The deck closes a robot vacuum's body under its lid, above battery and main board, and must not feed a fire. 500,000 a year. Datum: robot's centre on the floor, forward −y, mm.
- Lid rests at z 78. Bumper slides at z 76, out to radius 160; the chassis wall behind it ends at z 40. Rear cover: inner radius 164.3, from y 15 back.
- Chassis posts, top z 64, screws from below: (±57, −131), (±118, −56), (±114, 97), (−22, 150).
- Bin opening: x ±88.5, y −26.3 to 50.3. Hold the bin by its ridges at x ±87.7, y 10, crest z 58.1 to 58.8.
- Lidar, fitted from above, z 62: (±54, 91), (±26, 125). Its cap, z 76: (±33, 58).
- Camera, z 70: (±17, −75). Key board, z 68.5: (17.5, −103), (−17.5, −125).
- Button cap, 19.8 × 34.2: centre (0, −114), rocks on 2.5 mm stubs at z 69.85. Light guide, 3 mm: (35, −110). Hole for a reset pin: (35, −118).
- Keep the bumper's two switches on their chassis pegs: (±36, −150.8), top z 35.8.
- Hinge pins, 4 mm: x ±76, y 110, z 75.5. Rear panel screws: (±94, 100), (±58, 100), (±42, 143).
- Keep dirt from the open well over the roller's motor (x 24 to 109, y −63 to −16, rim z 66) off the electronics.

Nearly everything hangs from this piece at its own height, so one moulding that holds all those heights saves brackets. PC-ABS V0 answers the fire risk.

The base is a 3 mm plate from z 75 to 78, parted at its underside, with bosses, ribs and skirts drawn downward. Bosses 11 mm long meet the chassis posts. A curved wall continues the chassis wall behind the bumper and mostly ends at z 40.3. Another skirt comes down to the rim of the motor's well, with a notch for the motor's lead.

The lidar passes through a hatch cut to its outline and lands in four cups, whose seats lie at z 62. The hinge pins drop into saddles open at the top.

Two fingers, 8.6 mm wide and 1.7 mm thick, hold the bin. Their noses lie 15 mm below the root and yield 0.8 mm as the bin passes: 1.5 × 1.7 × 0.8 / 15² = 0.9 % strain, which PC-ABS takes repeatedly.

CAD program (build123d, mm):

```python
"""Deck."""

import math
from build123d import *

WALL = 3
THIN = 2  # floors of the lidar's cups, tops of the chassis posts; depth of the recesses for the lidar cap's ears
DRAFT = 1
DEEP = 0.6
SHUT_OFF = 3
PLAY = 0.15  # a side, round moulded pivots
PILOT = 2.3
BOSS = 6.2
PILOT_S, CLEAR_S, BOSS_S = 1.75, 2.6, 4.8  # for thread-forming screws of 2.2
GRIP = 0.1
SIDES = (1, -1)  # left, right
RIM_R = 164.3
GAP_Y = (9, 15)  # the bumper ends, the rear cover begins
LID_Z = 81
DECK_Z, LEDGE_Z, DECK_R, LEDGE_R = 78, 76, 149, 160
TURRET_Y = 95
TURRET_HOLE_R = 45
CAMERA_Y = -75
CAMERA_D = 24
PAD_Y = -114
PAD_W = 19.6
PAD_L = 34
FRONT_WALL_Z = 40
SKIRTS = ((-95, -83), (-72, -65), (-29, 95))
UNDER_DECK = DECK_Z - WALL
BAY_X = 106.3
BAY_Y = (-60.3, 24.5)
CHIMNEY_X = 27
CHIMNEY_Z = 66
WELL_X = 88.5
WELL_Y = (-26.3, 50.3)
GRILLE_X = 70
DECK_SCREWS = [(s * x, y) for x, y in ((57, -131), (118, -56), (114, 97)) for s in SIDES] + [(-22, 150)]
DECK_SEAT_Z = 62
BUMP_SWITCH = (36, -150.8, 30)
BIN_X = 87
DETENT_Y = 10
DETENT_W = 8.6
DETENT_T = 1.7
DETENT_Z = 60
DETENT_BITE = 0.8
LIDAR_Z = 62
ROTOR_R = 35
LIDAR_MOTOR, LIDAR_EARS, CAP_EARS = (46, -22), [(s * x, y) for x, y in ((54, -4), (26, 30)) for s in SIDES], [(s * 33, -37) for s in SIDES]  # from the turret's centre
EAR_R, CAP_TONGUE = 3.6, (12, 2)  # the cap's tongue: its width, and its lap under the rear panel
CUP_Z = 73  # floor of the deck's pockets for the rear panel
HINGE_X = 76
HINGE_Y = 110
HINGE_Z = 75.5
HINGE_W = 24
HINGE_PIN = 4
PANEL_SCREWS = [(s * x, y) for x, y in ((HINGE_X + 18, 100), (HINGE_X - 18, 100), (42, 143)) for s in SIDES]  # on both sides of each hinge, which the panel stops
PCB_T = 1.6
KEY_BOARD_Z = 66.9
CAMERA_SEAT_Z = 70
CAMERA_SCREW_X = 17
WIFI_LAMP, RESET_KEY, LIGHT_GUIDE_D = (35, -110), (35, -118), 3
MOTOR_LEAD_Y = -47
KEY_SCREWS = [(17.5, 11), (-17.5, -11)]


def sin(degrees):
    return math.sin(math.radians(degrees))


def cos(degrees):
    return math.cos(math.radians(degrees))


def tan(degrees):
    return math.tan(math.radians(degrees))


def polar(r, degrees, about=(0, 0)):
    return about[0] + r * cos(degrees), about[1] + r * sin(degrees)


def on_rim(r, degrees):
    """A place at r from the centre, so many degrees from straight ahead toward the left."""
    return r * sin(degrees), -r * cos(degrees)


DECK_REAR_R = RIM_R - 0.2  # the deck drops in past the rear cover, whose lead is plugged in before
TURRET = (0, TURRET_Y)
CAP_SCREWS, LIDAR_SCREWS = ([(x, y + TURRET_Y) for x, y in ears] for ears in (CAP_EARS, LIDAR_EARS))
KEY_Z = KEY_BOARD_Z + PCB_T
PAD_PIVOT_Z, PAD_STUB = KEY_Z + 1.35, 2.5
SIDE_VIEW, FRONT_VIEW = Plane.YZ, Plane.XZ  # sketches in (y, z) that run along +x; in (x, z) along -y


def both(points):
    return [(s * x, *rest) for x, *rest in points for s in SIDES]


def poly(points, r=0):
    """An outline through points (x, y) or (x, y, radius); r rounds the corners that name none."""
    face = Face(Wire.make_polygon([p[:2] for p in points]))
    for x, y, *own in points:
        if radius := own[0] if own else r:
            face = face.fillet_2d(radius, [face.vertices().sort_by_distance((x, y, 0))[0]])
    return face


def rect(x0, x1, y0, y1, r=0):
    return poly([(x0, y0), (x1, y0), (x1, y1), (x0, y1)], r)


def oblong(w, h, r=0, x=0, y=0):
    return rect(x - w / 2, x + w / 2, y - h / 2, y + h / 2, r)


def disc(d, x=0, y=0):
    return Face(Wire.make_circle(d / 2, Plane((x, y, 0))))


def shape(*steps):
    """An outline of lines and arcs: a step is the next point, or [a point on the arc, its end]."""
    edges, here = [], steps[0]
    for step in (*steps[1:], steps[0]):
        if isinstance(step, list):
            edges.append(Edge.make_three_point_arc(here, *step))
            here = step[1]
        elif math.dist(here, step) > 1e-6:
            edges.append(Edge.make_line(here, step))
            here = step
    return Face(Wire(edges))


def link(a, ra, b, rb=None):
    """Two circles and the tangents between them."""
    rb = rb or ra
    way, open_ = math.degrees(math.atan2(b[1] - a[1], b[0] - a[0])), math.degrees(math.acos((ra - rb) / math.dist(a, b)))
    return shape(polar(ra, way + open_, a), [polar(ra, way + 180, a), polar(ra, way - open_, a)], polar(rb, way - open_, b), [polar(rb, way, b), polar(rb, way + open_, b)])


def saddle(y, z, d, mouth):
    """A slot with a round end about (y, z), which opens with draft toward the height mouth."""
    way = 1 if mouth < z else -1
    wide = d / 2 + abs(mouth - z) * tan(DRAFT)
    return shape((y - wide, mouth), (y - d / 2, z), [(y, z + way * d / 2), (y + d / 2, z)], (y + wide, mouth))


def prism(outline, z0, z1, draft=0, on=Plane.XY):
    """The outline at z0, extruded to z1; its sides lean in by the draft."""
    solid = Solid.extrude(outline.faces()[0].moved(Location((0, 0, z0))), (0, 0, z1 - z0))
    if draft:
        sides = [f for f in solid.faces() if abs(f.normal_at().Z) < 0.01]
        solid = solid.draft(sides, Plane((0, 0, z0), z_dir=(0, 0, z1 - z0)), draft)
    return solid.moved(on if isinstance(on, Location) else on.location)


def pegs(places, d, z0, z1, draft=DRAFT, on=Plane.XY):
    """Round bosses or holes, d across at z0."""
    return [prism(disc(d, *p[:2]), z0, z1, draft, on) for p in places]


def pilots(places, d, mouth, end, on=Plane.XY):
    """Cored holes for thread-forming screws."""
    return pegs(places, d, mouth, end, DEEP, on)


def turned(outline, start=0, arc=360, centre=(0, 0)):
    """An outline in (r, z), revolved about the upright through centre."""
    section = outline.moved(Plane((*centre, 0), (cos(start), sin(start), 0), (sin(start), -cos(start), 0)).location)
    return Solid.revolve(section, arc, Axis((*centre, 0), (0, 0, 1)))


def box(x0, x1, y0, y1, z0, z1):
    return prism(rect(x0, x1, y0, y1), z0, z1)


def paired(*solids):
    """Features of the left side, and their mirror images on the right."""
    return [s for solid in solids for s in (solid, solid.mirror(Plane.YZ))]


def pad(*solids):
    add([s for item in solids for s in (item if isinstance(item, list) else [item])])


def pocket(*solids):
    add([s for item in solids for s in (item if isinstance(item, list) else [item])], mode=Mode.SUBTRACT)


def stadium(w, length, y=PAD_Y):
    return link((0, y - (length - w) / 2), w / 2, (0, y + (length - w) / 2))


HINGE_FOOT_Y = (72, 92)


def cap_wings(grow=0):
    """The outlines under the lid by which the cap closes the deck over the lidar's motor and front ears; about the turret's centre."""
    return [link((0, 0), 24 + grow, LIDAR_MOTOR, 14 + grow), *(link((0, -2), 4.4 + grow, ear, EAR_R + 0.4 + grow) for ear in LIDAR_EARS[:2])]


def cap_ears(grow=0):
    return [link((0, 0), 8 + grow, ear, 3.6 + grow) for ear in CAP_EARS]


def hinge_slots():
    return paired(box(HINGE_X - HINGE_W / 2 - 0.3, HINGE_X + HINGE_W / 2 + 0.3, HINGE_FOOT_Y[0] - 1.5, HINGE_Y + 5, 60, 90))


def ring_walls(r, thick, z0, z1, spans):
    """Curved walls whose outer face has the radius r at z0, each between two angles from straight ahead; they taper toward z1."""
    lean = abs(z1 - z0) * tan(DEEP)
    ring = turned(poly([(r - thick, z0), (r, z0), (r - lean, z1), (r - thick + lean, z1)]))
    return [ring & prism(poly([(0, 0), *(on_rim(250, a + (b - a) * k / 3) for k in range(4))]), z0, z1, DEEP) for a, b in spans]


def lidar_hatch():
    """The way through the deck by which the lidar is lowered onto its four seats, and the recesses of the cap's ears and tongue."""
    outlines = [disc(2 * ROTOR_R + 2.4), *cap_wings(0.2), *(link((0, 0), EAR_R + 0.9, ear, EAR_R + 0.3) for ear in LIDAR_EARS[2:])]
    return [*(prism(outline, LIDAR_Z, 90, -DEEP, Pos(*TURRET)) for outline in outlines), *(prism(ear, DECK_Z - THIN, 90, on=Pos(*TURRET)) for ear in cap_ears(0.3)),
            prism(rect(-CAP_TONGUE[0] / 2 - 0.3, CAP_TONGUE[0] / 2 + 0.3, 0, TURRET_HOLE_R + CAP_TONGUE[1] + 0.8), UNDER_DECK - 1, 90, on=Pos(*TURRET))]


def lidar_cups():
    return pegs(LIDAR_SCREWS, 2 * EAR_R + 6.4, UNDER_DECK, LIDAR_Z - THIN, SHUT_OFF)


def shaft_skirt():
    """It comes down to the rim of the open well over the roller's motor, and shuts the roller's dirt away from the boards; the motor's lead passes through its notch."""
    x0, x1, y0, y1, t = CHIMNEY_X - 2.2, BAY_X + 2.2, BAY_Y[0] - 2.7, -16.8, 1.7
    front, side, wheel_hood = WELL_Y[0] - WALL + 0.2, WELL_X + WALL - 0.2, -39.2
    plan = poly([(x0, front), (x0, y0), (x1, y0), (x1, wheel_hood), (x1 - t, wheel_hood), (x1 - t, y0 + t), (x0 + t, y0 + t), (x0 + t, front)])
    return [prism(plan, UNDER_DECK, CHIMNEY_Z + 0.1, DEEP) - prism(oblong(8, 3.4, 0, x0, MOTOR_LEAD_Y), CHIMNEY_Z, CHIMNEY_Z + 1.7), prism(rect(side, BAY_X - 0.1, y1 - t, y1), UNDER_DECK, CHIMNEY_Z + 0.1, DEEP)]


def bin_detent():
    """A finger that hangs beside the bin; its nose bears on the bin's ridge."""
    x, z, nose = WELL_X, DETENT_Z, RIDGE_X - DETENT_BITE
    side = poly([(x + 0.15, UNDER_DECK), (x, z + 3.6), (nose, z + 0.2), (nose, z - 0.4), (nose + 1.4, z - 1.8), (x + DETENT_T - 0.05, z - 1.8), (x + DETENT_T + 0.12, UNDER_DECK)])
    return prism(side, -DETENT_Y - DETENT_W, DETENT_W - DETENT_Y, on=FRONT_VIEW) & prism(oblong(20, DETENT_W, 0, x, DETENT_Y), UNDER_DECK, 50, SHUT_OFF)


RIDGE_X = BIN_X + 0.7
SWITCH_T = 5.8

ledge = [(0, UNDER_DECK), (DECK_R - 1, UNDER_DECK), (DECK_R + 1.5, LEDGE_Z - WALL), (LEDGE_R, LEDGE_Z - WALL), (LEDGE_R, LEDGE_Z), (DECK_R + 2.5, LEDGE_Z), (DECK_R, DECK_Z), (0, DECK_Z)]
keys = [(x, PAD_Y + y) for x, y in KEY_SCREWS]
camera, cups = both([(CAMERA_SCREW_X, CAMERA_Y)]), PANEL_SCREWS
with BuildPart() as deck:
    add(turned(poly(ledge)))
    pocket(box(-170, 170, GAP_Y[1], 170, 60, 90))
    pad(prism(disc(2 * DECK_REAR_R), UNDER_DECK, DECK_Z) & box(-170, 170, GAP_Y[1], 170, 60, 90))
    pad(pegs(DECK_SCREWS, BOSS + 0.3, UNDER_DECK, DECK_SEAT_Z + THIN), shaft_skirt(), pegs(keys, BOSS_S + 0.2, UNDER_DECK, KEY_Z),
        pegs(camera, BOSS_S + 0.2, UNDER_DECK, CAMERA_SEAT_Z), pegs(cups, BOSS_S + 3.8, UNDER_DECK, CUP_Z - 1.8),  # posts and pockets
        prism(stadium(PAD_W + 3.6, PAD_L + 4), DECK_Z, LID_Z - 0.3),  # the buttons' bezel
        paired(prism(oblong(2.6, 7, 0, PAD_W / 2 + 1.9, PAD_Y), UNDER_DECK, KEY_Z, DEEP), prism(oblong(HINGE_W + 11, 9, 1, HINGE_X, HINGE_Y), UNDER_DECK, HINGE_Z - 4, DRAFT),
               prism(rect(29.2, 30.8, -142, -34), UNDER_DECK, 72.5), prism(rect(30, 122, -82.8, -81.2), UNDER_DECK, 73.5), prism(rect(96, 136, 83.2, 84.8), UNDER_DECK, 72.5)))  # saddles and ribs
    pad(lidar_cups(), pegs(LIDAR_SCREWS, BOSS, LIDAR_Z - THIN, LIDAR_Z - 8), pegs(CAP_SCREWS, BOSS_S + 0.4, UNDER_DECK, DECK_Z - 7.5))  # seats of the lidar and its cap
    pad(ring_walls(LEDGE_R, WALL, LEDGE_Z - WALL, FRONT_WALL_Z + 0.3, SKIRTS), ring_walls(LEDGE_R, WALL, LEDGE_Z - WALL, 44, [(-63, -43)]), pegs([WIFI_LAMP, RESET_KEY], 6, UNDER_DECK, 67))  # the wall behind the bumper; tubes for the light guide and for a pin
    pad(paired(prism(oblong(2.6, 4, 0, BUMP_SWITCH[0] + 2, BUMP_SWITCH[1] - 1.7), LEDGE_Z - WALL, BUMP_SWITCH[2] + SWITCH_T + 0.3, DEEP)))  # keep the bumper's switches on their pegs
    pocket(prism(rect(-WELL_X, WELL_X, *WELL_Y, 3), 60, 90), lidar_hatch(), pegs([(0, CAMERA_Y)], CAMERA_D + 0.5, 60, 90, 0), hinge_slots(),
           prism(stadium(PAD_W + 0.8, PAD_L + 1.2), 60, 90), prism(saddle(PAD_Y, PAD_PIVOT_Z + 0.2, PAD_STUB + 0.2, 60), -14, 14, on=SIDE_VIEW),
           paired(prism(saddle(HINGE_Y, HINGE_Z + PLAY, HINGE_PIN + 2 * PLAY, 90), HINGE_X - HINGE_W / 2 - 3.4, HINGE_X + HINGE_W / 2 + 3.4, on=SIDE_VIEW)),
           pilots(DECK_SCREWS, PILOT, DECK_SEAT_Z + THIN, UNDER_DECK), pilots(LIDAR_SCREWS, PILOT, LIDAR_Z, LIDAR_Z - 8), pilots(CAP_SCREWS, 1.6, DECK_Z - THIN, DECK_Z - 7.5), pilots(keys, PILOT_S, KEY_Z, UNDER_DECK), pilots(camera, PILOT_S, CAMERA_SEAT_Z, DECK_Z - 1.1),
           pegs(cups, BOSS_S + 0.5, DECK_Z, CUP_Z), pegs(cups, CLEAR_S, 60, 90, 0),
           pegs([WIFI_LAMP], LIGHT_GUIDE_D - GRIP, 60, 90, 0), pegs([WIFI_LAMP], LIGHT_GUIDE_D + 1.2, DECK_Z - 1, 90, 0), pegs([WIFI_LAMP], LIGHT_GUIDE_D + 0.3, 60, UNDER_DECK, 0), pegs([RESET_KEY], 2, 60, 90, 0),
           prism(poly([(WELL_Y[1] - 1, UNDER_DECK + 0.4), (WELL_Y[1], UNDER_DECK + 0.4), (WELL_Y[1] + 1.8, DECK_Z + 0.1), (WELL_Y[1] - 1, DECK_Z + 0.1)]), -GRILLE_X - 2, GRILLE_X + 2, on=SIDE_VIEW))  # leads the filter's gasket in
    pad(paired(bin_detent()))

result = deck.part
```
